Inside the aiming joint of a lamp, springs must press on a ball to make steady friction. This small part stands between them.

Measured back from the ball's centre:
- The ball is 12.1 mm across, cut flat 5.3 mm behind its centre, and tilts 65° each way. A groove 4.8 mm wide runs across its back in the plane of the tilt, to give the leads room.
- The part slides in a 12.2 mm bore.
- The first disc spring, 12 mm outside with a 6.2 mm bore, bears on it at 6.4 mm with 460 N.
- A 4.2 mm sleeve of mains leads runs through the middle. It starts to curve there on a 12 mm radius as the ball tilts, and must not be pinched or cut.
- Greased, indoors, moved about ten times a day.
- 4,000 a year.

The part has to centre a ball, pass the leads and give the spring a flat face. A ring with a 90° cone does this. The cone touches the ball on a circle 8.6 mm across, so the contact doesn't depend on matching two spherical radii. The ball's groove and flat break this circle, but at every tilt an arc of at least 100° is left on each side of the groove, which keeps the ball centred. The slope also raises the force on the ball to 460 / cos 45° = 650 N, which adds friction for the same spring.

The ring is 12.1 mm across, free to slide in its bore, and 3 mm thick. Its front stands 3.4 mm behind the ball's centre and its back at the spring's face. The spring's outer edge is supported all round.

The bore is 7 mm. Where the leads begin to curve they shift about 0.3 mm inside the ring, so the sleeve keeps roughly 1 mm clear.

Free-cutting steel is turned, coned, drilled and parted in one set-up, then tumbled to take off the edges, and zinc-plated.

The part in OpenSCAD (millimetres):

```openscad
// Swivel seat. The front face, 3.4 mm behind the ball's centre, lies on z = 0; the back looks along -z.

$fn = 96;

HEAD_D = 12.1;
BALL_D = 12.1;
SEAT_FRONT = 3.4;
SEAT_T = 3;
SEAT_CONE = 90;
SEAT_BORE = 7;
SEAT_APEX = BALL_D / 2 / sin(SEAT_CONE / 2) - SEAT_FRONT;  // depth of the cone that touches the ball

eps = 0.01;

difference() {
    translate([0, 0, -SEAT_T])
        cylinder(d = HEAD_D, h = SEAT_T);

    translate([0, 0, -SEAT_T - eps])
        cylinder(d = SEAT_BORE, h = SEAT_T + 2 * eps);

    translate([0, 0, -SEAT_APEX])
        cylinder(r1 = 0, r2 = (SEAT_APEX + eps) * tan(SEAT_CONE / 2), h = SEAT_APEX + eps);
}
```
